- Wall between the bottle rack and the beaker tower of a benchtop dosing reactor. Pupils must see through it.
- Datum: y to the rear, z up from the bench.
- Base, z 8–16: slots 8.25 wide at y 75–115 and 160–190. Top plate, z 295–303: the same at y 195–225.
- Tabs that enter the wall: pump panel (y 143–151) at z 85–130 and 180–215; bottle shelf, 5 thick, at y 60–115 from z 63; tower back (y 218–226) at z 40–80.
- Tray rails bolt on with M4 at y 70 and 202, z 118, 139 and 160. The pulled-out tray loads them with about 10 N.
- Neighbours' corner brackets take M4 at (y, z) 44, 28; 207, 28; 44, 283; 207, 283; 238, 155; 163, 240; 228, 180.
- A soft 13 mm conduit crosses at y 234.5, z 106 and must stay put.
- 50 a year; splashes of dilute acid.

The wall has to be clear, flat and full of accurately placed openings. That suits 8 mm acrylic cut by laser, which fills the 8.25 mm slots with 0.25 mm of play. All features go straight through, so one cut finishes it.

The plate spans y 33–248 and z 16–295, the full height between base and top plate. Two tabs below and one above locate it; brackets only hold it together.

The pump panel's slots are 8.25 mm wide and 0.75 mm longer than its tabs, so the panel is located by its faces and not by its tab ends. The shelf's slot is 5.75 mm high for a 5 mm sheet.

Thirteen 4.5 mm holes take the M4 screws: six for rails, seven for brackets. The conduit's hole is 12.75 mm, a quarter of a millimetre under its size, so the soft conduit grips when pushed through. The 10 N rail load is minor for a plate held at the base, the top plate, the pump panel and the tower back.

The part in OpenSCAD (millimetres):

```openscad
// Tower left, drawn lying flat: x is the brief's y, y is the brief's z, and z runs through the sheet from the rack's side (0) to the tower's (8).

$fn = 96;

SHEET = 8;  // sheets are gauged before they are cut, and taken within 0.2 of their size
PLAY = 0.25;
THIN_SLOT = 5.5;  // with its play the narrowest slot that the laser cuts in the thick sheet
M4_HOLE = 4.5;
FOOT_H = 8;
FLOOR = FOOT_H + SHEET;
WALL_FRONT = 33;
WALL_REAR = 248;
CEILING = 295;
PANEL_Y = 143;
TOWER_BACK_Y = 218;
RACK_BACK_Y = WALL_REAR - SHEET;
DECK = CEILING + SHEET;
SHELF_Z = 63;
SIDE_TABS = [[75, 115], [160, 190]];
TOP_TAB = [195, 225];
PANEL_SIDE_TABS = [[85, 130], [180, 215]];
SHELF_TAB = [60, 115];
BACK_SIDE_TAB = [40, 80];
CONDUIT_D = 13;
CONDUIT_Y = 234.5;
CONDUIT_Z = 106;
BRACKET = 22;
BRACKET_HOLE = 12;
RAIL_Z = [for (k = [0:2]) 118 + k * 21];
RAIL_Y = [70, 202];

TOWER_CORNERS = [WALL_FRONT + BRACKET / 2, TOWER_BACK_Y - BRACKET / 2];
BRACKET_HOLES = [
    [TOWER_BACK_Y + SHEET + BRACKET_HOLE, 155],                // tower back
    [PANEL_Y + SHEET + BRACKET_HOLE, 240],                     // panel
    for (y = TOWER_CORNERS) [y, FLOOR + BRACKET_HOLE],         // base
    for (y = TOWER_CORNERS) [y, CEILING - BRACKET_HOLE],       // top
    [RACK_BACK_Y - BRACKET_HOLE, 180]                          // side back
];

module rect(x0, x1, y0, y1) {
    translate([x0, y0]) square([x1 - x0, y1 - y0]);
}

// The slot for a tab of these sizes.
module slot(x0, x1, y0, y1) {
    rect(x0 - PLAY / 2, x1 + PLAY / 2, y0 - PLAY / 2, y1 + PLAY / 2);
}

module holes(points, d) {
    for (p = points) translate(p) circle(d = d);
}

module wall_tabs() {
    for (tab = SIDE_TABS) rect(tab[0], tab[1], FOOT_H, FLOOR);
    rect(TOP_TAB[0], TOP_TAB[1], CEILING, DECK);
}

module rack_slots() {
    for (tab = PANEL_SIDE_TABS)
        slot(PANEL_Y, PANEL_Y + SHEET, tab[0] - PLAY, tab[1] + PLAY);
    slot(SHELF_TAB[0], SHELF_TAB[1], SHELF_Z, SHELF_Z + THIN_SLOT);
}

module tower_openings() {
    slot(TOWER_BACK_Y, TOWER_BACK_Y + SHEET, BACK_SIDE_TAB[0], BACK_SIDE_TAB[1]);
    holes([for (y = RAIL_Y, z = RAIL_Z) [y, z]], M4_HOLE);
    holes([[CONDUIT_Y, CONDUIT_Z]], CONDUIT_D - PLAY);
}

linear_extrude(height = SHEET)
    difference() {
        union() {
            rect(WALL_FRONT, WALL_REAR, FLOOR, CEILING);
            wall_tabs();
        }
        rack_slots();
        tower_openings();
        holes(BRACKET_HOLES, M4_HOLE);
    }
```
